- This piece props the left side of a castor chair's frame and carries the front left castor.
- Origin: floor below the chair's middle, x forward, y to the left, z up, in mm.
- Top neighbour: a straight steel tube, 22.2 mm outside, whose axis passes through (127, 196, 319). It rises forward at 29° and runs 5° outward. The leg is welded under it.
- Bottom neighbour: a castor plug on the upright axis x 250, y 222. Its 22.2 mm flange bears upward at z 78, and its spigot is 17.4 mm in diameter and 7 mm long.
- Worst load: 600 N up from the floor. The wheels may stand 20 mm off the plug's axis in any direction, and they give no hold sideways.
- Indoor use, visible, wiped with cleaner.
- 3,000 a year of this hand.

Since the castor gives no sideways hold, the leg works as a bent cantilever from its weld. The foot stands 126 mm out from the joint, and the wheels add up to 20 mm: 600 × 146 = 88 N·m. S355 tube of 22.225 × 2.5 mm has 689 mm³, so it sees 127 MPa of 355.

A 2 mm wall would also bear that, but its 18.2 mm bore would leave the plug's 17.4 mm spigot loose. With 2.5 mm the end can be bored to 17.5 mm, which centres it.

The leg runs straight from the joint, almost square to the upper tube, and one 51 mm bend brings it upright at the foot. Its top is notched to the upper tube's 11.1 mm radius. The ears end 4 mm short of that tube's axis, so the weld runs well round its sides. The foot is bent with a tail for the clamp, then cut square. The leg is chromed once welded in.

The part in CadQuery (millimetres):

```python
"""Left front leg."""

import math

import cadquery as cq

TUBE_D, BEND_R = 22.225, 51  # 7/8 inch stock, one die for all bends
LEG_WALL = 2.5
TAIL = 45  # straight below each foot for the bender's clamp, cut off afterwards
FOOT_X, FOOT_Z, REAR_FOOT_Y, FRONT_FOOT_Y, REAR_KNEE_Z = 250, 75, 163, 222, 106
FRONT_KNEE_Z = 89
RAIL_Z, SEAT_SLOPE = 448, 6
RAIL_APEX = cq.Vector(302, 211, 0)  # in the rails' plane: where rail and diagonal would meet
JOINT_AT, LEG_SHORT = 434, 4  # from the rear knee up the diagonal to the front leg, whose ears end short of the diagonal's axis
PLUG_FLANGE = 3
PLUG_SEAT = 17.5
PLUG_SEAT_DEPTH = 7.5
SEAT = cq.Location(cq.Vector(0, 0, RAIL_Z), cq.Vector(0, 1, 0), SEAT_SLOPE)
TRIM_Z = FOOT_Z + PLUG_FLANGE  # where the tubes end
REAR_KNEE = cq.Vector(-FOOT_X, REAR_FOOT_Y, REAR_KNEE_Z)
APEX = cq.Vector(*(SEAT * cq.Location(RAIL_APEX)).toTuple()[0])
DIAGONAL = (APEX - REAR_KNEE).normalized()


def sided(point, side):
    return cq.Vector(point.x, side * point.y, point.z)


def foot(side, z=FOOT_Z):
    return cq.Vector(FOOT_X, side * FRONT_FOOT_Y, z)


def leg_plane(side):
    """A front leg's own frame: the origin at the joint, x down the leg, z down the diagonal."""
    joint = REAR_KNEE + DIAGONAL * JOINT_AT
    along = foot(1, FRONT_KNEE_Z) - joint
    return cq.Plane(
        origin=sided(joint, side),
        xDir=sided(along - DIAGONAL * along.dot(DIAGONAL), side),
        normal=sided(DIAGONAL * -1, side),
    )


def leg_points(side):
    knee, low = (leg_plane(side).toLocalCoords(foot(side, z)) for z in (FRONT_KNEE_Z, FOOT_Z - TAIL))
    return [knee.normalized() * LEG_SHORT, knee, low]


def bent_tube(points, wall, foot_plane):
    """Bent with its tail; the foot is then cut square and bored for its plug."""
    start, knee, end = points
    back, on = (start - knee).normalized(), (end - knee).normalized()
    setback = BEND_R / math.tan(back.getAngle(on) / 2)
    bend_start, bend_end = knee + back * setback, knee + on * setback
    path = cq.Wire.assembleEdges([
        cq.Edge.makeLine(start, bend_start),
        cq.Edge.makeTangentArc(bend_start, back * -1, bend_end),
        cq.Edge.makeLine(bend_end, end),
    ])
    tube = (
        cq.Workplane(cq.Plane(origin=start, normal=knee - start))
        .circle(TUBE_D / 2)
        .circle(TUBE_D / 2 - wall)
        .sweep(path)
    )
    tail = cq.Workplane(foot_plane).circle(TUBE_D).extrude(-2 * TAIL)
    plug_seat = cq.Workplane(foot_plane).circle(PLUG_SEAT / 2).extrude(PLUG_SEAT_DEPTH)
    return tube.cut(tail).cut(plug_seat)


side = 1

foot_plane = cq.Plane(cq.Location(leg_plane(side)).inverse * cq.Location(foot(side, TRIM_Z)))
saddle = cq.Workplane("XY").circle(TUBE_D / 2).extrude(2 * TUBE_D, both=True)  # saddle for the diagonal

result = bent_tube(leg_points(side), LEG_WALL, foot_plane).cut(saddle)
```
